- Job: hang a 1.3 kg gear motor inside the sealed box of a pool robot, its shaft pointing out through the end wall.
- Datum: x from the box's middle, y toward that end wall from the robot's centre, heights from the floor.
- Motor axis: x 0, height 103.2. Its flange is 64 mm square, with its back at y 130 and four M5 threads at ±25 mm. The 57 mm body runs back from there to y 40.
- Box ceiling: flat, at height 161, with blind holes for 3.5 mm screws at x ±35.5, y 58 and 112. No hole may pass through it.
- Room: x ±43; the box's lid reaches up to height 68.5.
- Load: 5 N m about the shaft when the drive stalls. Bearings outside the box are meant to take the track's side pull.
- Heat: at its rated load the motor takes in 41 W and gives out 25 W, so it loses about 16 W. The box is sealed, so most of this is to pass through the bracket and the ceiling into the water outside.
- Dry, warm air; 20,000 a year.

An angle does the job: an upright behind the motor's flange and a leg along the ceiling. It is pierced and blanked from 3 mm aluminium 5052-H32, then bent once. The inside radius equals the thickness, which this temper takes without cracking.

The upright has a 57.5 mm hole for the motor's body and four 5.3 mm holes for its screws. About 4 mm of metal is left between them, and nearly 6 mm below the large hole. The upright ends at height 68.7, just clear of the lid.

The leg runs from y 42 to the bend and takes all four ceiling screws. It lies flat on the ceiling with heat paste between, to pass the motor's heat on to the water; aluminium conducts it more than twice as well as mild steel.

As drawn, the heat is held back: a foam float sits on the outside of the ceiling from y 49 to 146, over all but the last 7 mm of the leg. The float's underside must be cut back by 5 mm across the whole ceiling and left open at both ends, so that water runs between. It still grips the bosses it is pressed on, and loses about 45 g of lift. The leg's 68 cm² then pass 16 W through the ceiling's 3.2 mm of glass-filled polypropylene (about 0.3 W/m K) at a difference of 16 x 0.0032 / (0.3 x 0.0068) = 25 °C.

The leg's screws carry the motor's torque. A stall of 5 N m across their 71 mm spacing is 70 N, so 35 N on each of two screws. The same stall loads each motor screw with 5,000 / (4 x 35.4) = 35 N.

The bracket is 83 mm wide, which leaves 1.5 mm to each wall. Its outer corners are rounded.

The part in CadQuery (millimetres):

```python
"""Drive bracket."""

from math import pi
import cadquery as cq

ST35 = dict(d=3.5, head=6.6, high=2.9, pilot=2.8, clear=3.9, boss=7.2)
ROLLER_X, ROLLER_Z = 170, 38.6
TOOTH = 2 * ROLLER_X / 32  # pitch of the track's inner teeth; a lug stands on every second one
WHEEL_TEETH = 18
WHEEL_R = WHEEL_TEETH * TOOTH / (2 * pi)
LUG_REACH = ROLLER_Z - WHEEL_R  # from the pitch line
GUIDE_R = 26
GUIDE_BEND = GUIDE_R + LUG_REACH  # the track's lugs run on the guide wheels
DRIVE_Z = ROLLER_Z + WHEEL_R + GUIDE_BEND
BOX_CEILING = 161
CARRIER_T = 3
CARRIER_X = 41.5
CARRIER_SCREW_X = 35.5
CARRIER_Z = BOX_CEILING - CARRIER_T
DRIVE_SEAT = 137
DRIVE_D = 57
DRIVE_FLANGE = (64, 7)
DRIVE_HOLES = 25
BRACKET_Y, BRACKET_END, BRACKET_LOW, BRACKET_HOLES = DRIVE_SEAT - DRIVE_FLANGE[1], 42, 68.7, (58, 112)
MOTOR_HOLE = 5.3

BRACKET_SCREWS = [(side * CARRIER_SCREW_X, y) for y in BRACKET_HOLES for side in (1, -1)]


def make_drive_bracket():
    """Bent from sheet; the drive motor's flange is screwed to its upright, and its leg lies on the ceiling."""
    back, reach = BRACKET_Y - CARRIER_T, CARRIER_X
    bend_y, bend_z = back - CARRIER_T, CARRIER_Z - CARRIER_T
    return (
        cq.Workplane("YZ")
        .moveTo(BRACKET_Y, BRACKET_LOW)
        .lineTo(BRACKET_Y, bend_z)
        .tangentArcPoint((bend_y, BOX_CEILING), relative=False)
        .lineTo(BRACKET_END, BOX_CEILING)
        .lineTo(BRACKET_END, CARRIER_Z)
        .lineTo(bend_y, CARRIER_Z)
        .tangentArcPoint((back, bend_z), relative=False)
        .lineTo(back, BRACKET_LOW)
        .close()
        .extrude(reach, both=True)
        .edges("(|Z and <Y) or (|Y and <Z)")
        .fillet(3)
        .copyWorkplane(cq.Workplane("XZ", origin=(0, BRACKET_Y, DRIVE_Z)))
        .circle(DRIVE_D / 2 + 0.25)
        .rarray(2 * DRIVE_HOLES, 2 * DRIVE_HOLES, 2, 2)
        .circle(MOTOR_HOLE / 2)
        .cutBlind(CARRIER_T)
        .copyWorkplane(cq.Workplane("XY", origin=(0, 0, BOX_CEILING)))
        .pushPoints(BRACKET_SCREWS)
        .hole(ST35["clear"], CARRIER_T)
    )


result = make_drive_bracket()
```
